- Pushes and pulls a hinged camera mast from a motor crank below a rover's deck.
- Datum: the crank pin's axis, at the crank's face.
- The two pivots are parallel and 80 mm apart. Each is a 5 mm shoulder screw with 5.2 mm between the face it is screwed to and its head.
- The link passes through a deck slot 30 mm long and 9 mm wide, which reaches 7 mm out from the crank's face.
- Force: up to 170 N, either way.
- The crank turns 108 degrees, slowly, a few times an hour.
- Play at the mast's pivot shows at least eight times larger at the cameras.
- The screws are done up tight and must not clamp the link.
- Dusty, no lubrication.
- One a year.

A flat bar with two eyes is enough, because both pivots lie in the same plane. I cut it by laser from 4 mm 5052 sheet. In a 5.2 mm space that leaves 1.2 mm, so a tightened screw bottoms on its shoulder and the link stays free.

The bar is 11 mm wide with fully rounded ends. Beside an eye, 6 x 4 mm of metal remains: 170 / 24 = 7 MPa. As a strut it would buckle only at π² x 70,000 x 59 / 80² = 6,400 N. There is strength to spare, and the width goes into having 3 mm of metal round each eye.

Play matters more than strength here. A laser-cut hole is too rough for a pivot, so both eyes are drilled and reamed to 5.03 mm in a jig, which also fixes their 80 mm spacing.

CAD program (FreeCAD, mm):

```python
"""Tilt link. The origin is on the crank pin's axis, at the link's face toward the crank: 0.6 mm out from the crank's face when the link sits midway in its 5.2 mm space. x runs to the mast's pivot, z away from the crank."""

import FreeCAD as App
import Part
from FreeCAD import Vector

TILT_LINK = 80
TILT_LINK_T = 4


def oblong(x0, x1, y0, y1):
    """A face from x0 to x1 and y0 to y1 with fully rounded ends."""
    r, y = (y1 - y0) / 2, (y0 + y1) / 2
    edges = [
        Part.LineSegment(Vector(x0 + r, y0, 0), Vector(x1 - r, y0, 0)).toShape(),
        Part.Arc(Vector(x1 - r, y0, 0), Vector(x1, y, 0), Vector(x1 - r, y1, 0)).toShape(),
        Part.LineSegment(Vector(x1 - r, y1, 0), Vector(x0 + r, y1, 0)).toShape(),
        Part.Arc(Vector(x0 + r, y1, 0), Vector(x0, y, 0), Vector(x0 + r, y0, 0)).toShape(),
    ]
    return Part.Face(Part.Wire(edges))


link = oblong(-5.5, TILT_LINK + 5.5, -5.5, 5.5).extrude(Vector(0, 0, TILT_LINK_T))
for x in (0, TILT_LINK):
    link = link.cut(Part.makeCylinder(5.03 / 2, TILT_LINK_T, Vector(x, 0, 0)))

result = link
Part.show(result)
```
